Front ring of a robot wrist. It clamps the outer ring of a crossed roller bearing and holds the shaft seal in front of it.

Take the bearing's front face as zero. The bearing is 90 mm outside, its outer ring has a 74.4 mm bore, and it sits in a cup of 90 mm bore and 110 mm outside diameter, whose rim ends at +2 mm. Eight M4 screws of class 12.9 on a 100 mm circle, the first at 22.5°, pass through the cup into the housing and should clamp your part, the bearing and the cup together. The turning flange has a 70 mm neck and widens to 90 mm at +16 mm. The seal is 70 x 85 x 8 mm. A zero-setting gauge needs a 4 mm hole, 6 deep, in the rim at 0°, +8 mm.

The clamp must be tight whatever the tolerances. Dusty hall, grease inside, 200 a year.

Clamping for certain means that the ring must touch the bearing and never the cup. So a short spigot, 89.96 mm across, enters the cup and presses on the bearing, and the flange behind it stays 0.5 mm off the cup's rim. Liquid gasket fills that gap at assembly, to keep the grease in and the dust out.

The spigot's bore is 80 mm. With its edges chamfered that leaves about 1,070 mm² on the bearing ring. Eight M4 screws at some 6 kN each press it with 45 MPa, which 6061-T6 takes easily. The heads press harder: each bears on some 17 mm² round its 4.5 mm hole, which makes about 350 MPa, and the alloy yields at about 275. So a hardened washer, 8 mm across and 0.5 mm thick, must go under each head. It spreads the force over some 28 mm², or about 210 MPa, and I don't need steel out at the wrist.

The outside matches the cup's 110 mm. The ring ends at +14 mm, 2 mm short of the turning flange. An 85 mm seat, 8 mm deep, takes the seal flush with the front. The counterbores are 4.5 mm deep and take the 0.5 mm washer and the 4 mm head, so nothing stands out toward the flange. They are drawn 8 mm across, no wider than the washer, and must grow to 8.2 mm to let it in. That leaves 0.9 mm of wall outside them.

It is turned in two chuckings. The screw holes and the 4 mm gauge hole follow on the mill.

The model, in build123d:

```python
"""Seal ring of J6, the wrist's last axis. The bearing's front face, zero in the brief, lies at z = 71 here; +z looks out to the turning flange."""

import math
from collections import namedtuple
from build123d import *

LEAD = 0.5  # lead-in chamfer of seats, spigots and shaft ends
SEAL_LEAD = (2, 4)  # depth and length of the cone that opens a seal's lip, to DIN 3760
PLAY = 0.04  # a spigot is this much under its H7 seat
X, Y, Z = Vector(1, 0, 0), Vector(0, 1, 0), Vector(0, 0, 1)
WAYS = {"+X": X, "-X": -X, "+Y": Y, "-Y": -Y, "+Z": Z, "-Z": -Z}
PITCH = {3: 0.5, 4: 0.7, 5: 0.8, 6: 1, 8: 1.25, 10: 1.5, 12: 1.75, 16: 2, 15: 1, 9.73: 0.907}  # ISO 261, coarse; M15 x 1 of a lock nut; G1/8 to ISO 228
CLEARANCE = {3: 3.4, 4: 4.5, 5: 5.5, 6: 6.6, 8: 9, 10: 11, 12: 13.5, 16: 17.5}  # ISO 273, medium
HEAD = {3: 5.5, 4: 7, 5: 8.5, 6: 10, 8: 13, 10: 16, 12: 18, 16: 24}  # ISO 4762
Cut = namedtuple("Cut", "kind way level points d depth screw sink cored lead", defaults=(0, 0, 0, None))


def clear(way, level, points, m, depth, sink=0):
    """Clearance holes for screws of size m, with counterbores sink deep."""
    return Cut("hole", way, level, points, CLEARANCE[m], depth, m, sink)


def reamed(way, level, points, d, depth):
    return Cut("ream", way, level, points, d, depth)


def gauge_hole(way, level, point, depth=6):
    """This ring has one of these, and the turning flange has the other. A two-pin gauge enters both at the axis's zero, where the encoder is mastered"""
    return reamed(way, level, [point], 4, depth)


def spot(axis, s, u=0, v=0):
    return Vector({"X": (s, u, v), "Y": (u, s, v), "Z": (u, v, s)}[axis[-1]])


def across(axis, s, u=0, v=0):
    """The sketch plane across an axis; its coordinates are the other two, in their order."""
    flat = {"X": Plane.YZ, "Y": Plane.XZ, "Z": Plane.XY}[axis[-1]]
    return Plane(spot(axis, s, u, v), flat.x_dir, flat.z_dir)


def facing(way, s, u=0, v=0, x=None):
    """The place of a piece whose own z looks along way."""
    return Plane(spot(way, s, u, v), x or across(way, 0).x_dir, WAYS[way]).location


def ring(d, count, start=0, centre=(0, 0)):
    turns = [math.radians(start + 360 * k / count) for k in range(count)]
    return [(centre[0] + d / 2 * math.cos(t), centre[1] + d / 2 * math.sin(t)) for t in turns]


def polar(r, angle, centre=(0, 0)):
    return ring(2 * r, 1, angle, centre)[0]


def outline(points, blended=False):
    """A closed wire through (u, v) or (u, v, corner radius); blended corners are the cubic curves that lofts take."""
    corners, ends = [Vector(p[0], p[1]) for p in points], []
    for k, p in enumerate(corners):
        a, b = (corners[k - 1] - p).normalized(), (corners[(k + 1) % len(corners)] - p).normalized()
        r, half = points[k][2] if len(points[k]) > 2 else 0, math.acos(max(-1, min(1, a.dot(b)))) / 2
        ends.append((p + a * (r / math.tan(half)), p + (a + b).normalized() * (r / math.sin(half) - r), p + b * (r / math.tan(half))) if r else (p,))
    edges = []
    for corner, here, after in zip(corners, ends, ends[1:] + ends[:1]):
        if len(here) > 1 and blended:
            edges.append(Edge.make_bezier(here[0], here[0] + (corner - here[0]) * 0.55, here[2] + (corner - here[2]) * 0.55, here[2]))
        elif len(here) > 1:
            edges.append(Edge.make_three_point_arc(*here))
        edges.append(Edge.make_line(here[-1], after[0]))
    return Wire(edges)


def oblong(u0, u1, v0, v1, r=0):
    return [(u0, v0, r), (u1, v0, r), (u1, v1, r), (u0, v1, r)]


def revolved(points, axis="Z", centre=(0, 0), mode=Mode.ADD, arc=(0, 360)):
    """Revolves (radius, place along the axis, corner radius) about an axis through centre."""
    origin, way, out = spot(axis, 0, *centre), spot(axis, 1), spot(axis, 0, *polar(1, arc[0]))
    revolve(Plane(origin, out, out.cross(way)) * Face(outline(points)), Axis(origin, way), arc[1] - arc[0], mode=mode)


def stepped(steps, side=1):
    """The (radius, z) line of a shaft (side 1) or bore (-1) given as [start, (diameter, end), ...], with its edges chamfered."""
    line, z0, rest = [], steps[0], steps[1:]
    for k, (d, z1) in enumerate(rest):
        drop = [LEAD if not 0 <= n < len(rest) or side * (d - rest[n][0]) >= 4 * LEAD else 0 for n in (k - 1, k + 1)]
        line += [(d / 2 - side * drop[0], z0), (d / 2, z0 + drop[0])] if drop[0] > 0 else [(d / 2, z0)]
        line += [(d / 2, z1 - drop[1]), (d / 2 - side * drop[1], z1)] if drop[1] > 0 else [(d / 2, z1)]
        z0 = z1
    return [p for p, q in zip(line, [None] + line) if p != q]


def coned(line, nose):
    """A shaft's line with a seal's lead-in at its "+Z" or "-Z" end."""
    drop, length = SEAL_LEAD
    if nose == "+Z":
        return [*line[:-2], (line[-2][0], line[-1][1] - length), (line[-2][0] - drop, line[-1][1])]
    return [(line[1][0] - drop, line[0][1]), (line[1][0], line[0][1] + length), *line[2:]] if nose else line


def turned(outside, inside=None, nose=None):
    bore = stepped(inside, -1) if inside else [(0, outside[0]), (0, outside[-1][1])]
    revolved(coned(stepped(outside), nose) + bore[::-1])


def cut_away(c):
    if isinstance(c.d, tuple):
        w, h, r = c.d
        return [Solid.extrude(across(c.way, c.level, *p) * Face(outline(oblong(-w / 2, w / 2, -h / 2, h / 2, r))), WAYS[c.way] * -c.depth) for p in c.points]
    r, wall = c.d / 2, [(c.d / 2, 0), (c.d / 2, -c.depth)]
    if c.kind == "tap":  # the tap drill goes three pitches deeper
        wall += [(r - PITCH[c.d] / 2, -c.depth), (r - PITCH[c.d] / 2, -c.depth - 3 * PITCH[c.d])]
    if c.kind == "pointed":
        wall += [(0.1, -c.depth - 0.6 * r)]
    if c.lead:
        wall[:1] = [(r + c.lead[0], 0), (r, -c.lead[1])]
    if c.sink:
        wall[:1] = [((HEAD[c.screw] + 1) / 2, 0), ((HEAD[c.screw] + 1) / 2, -c.sink), (r, -c.sink)]
    inner = c.cored / 2 if c.kind == "channel" else 0
    room = Solid.revolve(Plane.XZ * Face(outline([(inner, 0), *wall, (inner, wall[-1][1])])), 360, Axis.Z)
    return [facing(c.way, c.level, *p) * room for p in c.points]


def machine(*cuts):
    """Cuts faces, then seats and channels, then holes into the part being built."""
    for kinds in (["recess"], ["seat", "channel"], ["hole", "pointed", "ream", "tap", "tap through"]):
        rooms = [room for c in cuts if c.kind in kinds for room in cut_away(c)]
        if rooms:
            add(rooms, mode=Mode.SUBTRACT)


WRIST_R = 55
J6_SEAT = 58
CUP_TOP = 73
J6_SCREWS = ring(100, 8, 22.5)
Turned = namedtuple("Turned", "outside inside cuts nose", defaults=(None, (), None))
NIP = 0.5  # the ring's flange stands this far off the cup's rim, so that the screws clamp the bearing whatever the tolerances
J6_SEAL_RING = Turned([J6_SEAT + 13, (90 - PLAY, CUP_TOP + NIP), (2 * WRIST_R, 85)], [J6_SEAT + 13, (80, 77), (85, 85)], [clear("+Z", 85, J6_SCREWS, 4, 12, 4.5), gauge_hole("+X", WRIST_R, (0, 79))])
t = J6_SEAL_RING

with BuildPart() as piece:
    turned(t.outside, t.inside, t.nose)
    if t.cuts:
        machine(*t.cuts)

result = piece.part
```
